The closing tip of a dispensing valve, wetted by adhesive and ketones. Zero is the end face of the steel boss that carries it; sizes in mm, measured downward.

- Boss: 4 across, with an M3 stub reaching 4.5 and a plain pilot, 2.3 across, reaching 5.2.
- A rubber bead lies round the boss, out to 5.6 across where it presses on the tip and 6.6 higher up. It needs a flat face under it at zero and pushes the tip off the boss with about 25 N.
- Seat: a 90 degree steel cone with its apex at 8.5. The tip closes it with up to 60 N and must seal despite small errors of angle.
- Liquid flows round the tip in a chamber 9 across.
- It is fitted from below with a tool, before the chamber is closed.
- No liquid may reach the stub.
- 2,000 a year.

A slightly soft tip seals on a steel cone without lapping, so I turn this piece from ultra-high-molecular-weight HDPE rod. The end is a ball of 4.5 mm, which meets the cone on a 3.2 mm circle even if it stands a little askew. The ball's centre is 5.32 mm below the boss face, just where it rests in the seat.

The body widens to 6.8 mm to carry the rubber bead, and still leaves 1.1 mm all round for the liquid. Two flats, 5.5 mm apart, take a spanner and leave the ball unmarked.

The M3 hole is blind, 6 mm deep with 5.25 mm of thread, and keeps at least 0.7 mm of plastic all round. The closing force goes through the boss face, not the thread: 60 N on 5.5 mm² is 11 MPa, and the tightening adds to it. Some creep is to be expected there.

The model, in CadQuery:

```python
"""Diaphragm nose. Z points up, and the boss face, the brief's zero, lies at Z = 20."""

import math
import cadquery as cq

EDGE = 0.3  # broken edges
M3 = 3
M3_CORE = 2.5
HEAD_H = 15
SEAT_APEX = 11.5
RIM_H = 4
SPIGOT_H = 1
GLAND_Z = HEAD_H + RIM_H + SPIGOT_H  # the nose seats on the boss here
BALL_D, NOSE_THREAD, NOSE_HOLE = 4.5, 5.25, 6  # the nose's ball end and its blind thread
NOSE_D, NOSE_TAPER_L = 6.8, 2  # its top face carries the rubber bead
NOSE_FLATS, NOSE_FLATS_Z = 5.5, 17.5  # for a spanner
NOSE_Z = SEAT_APEX + BALL_D / math.sqrt(2)  # centre of the ball end as it lies in the seat

ball, r = BALL_D / 2, NOSE_D / 2
nose = (
    cq.Workplane("XZ")
    .moveTo(0, NOSE_Z - ball)
    .threePointArc((ball / math.sqrt(2), NOSE_Z - ball / math.sqrt(2)), (ball, NOSE_Z))
    .lineTo(r, NOSE_Z + NOSE_TAPER_L)
    .lineTo(r, GLAND_Z)
    .lineTo(0, GLAND_Z)
    .close()
    .revolve(360, (0, 0, 0), (0, 1, 0))
    .faces(">Z").edges().fillet(EDGE)
)

# Blind tapped hole with a flat floor
nose = nose.faces(">Z").workplane().hole(M3, NOSE_THREAD)
nose = nose.faces(">Z").workplane().hole(M3_CORE, NOSE_HOLE)

flats = (
    cq.Workplane("XY", origin=(0, 0, NOSE_FLATS_Z))
    .rarray(NOSE_FLATS + r, 1, 2, 1)
    .rect(r, NOSE_D)
    .extrude(NOSE_Z - NOSE_FLATS_Z)
)

result = nose.cut(flats)
```
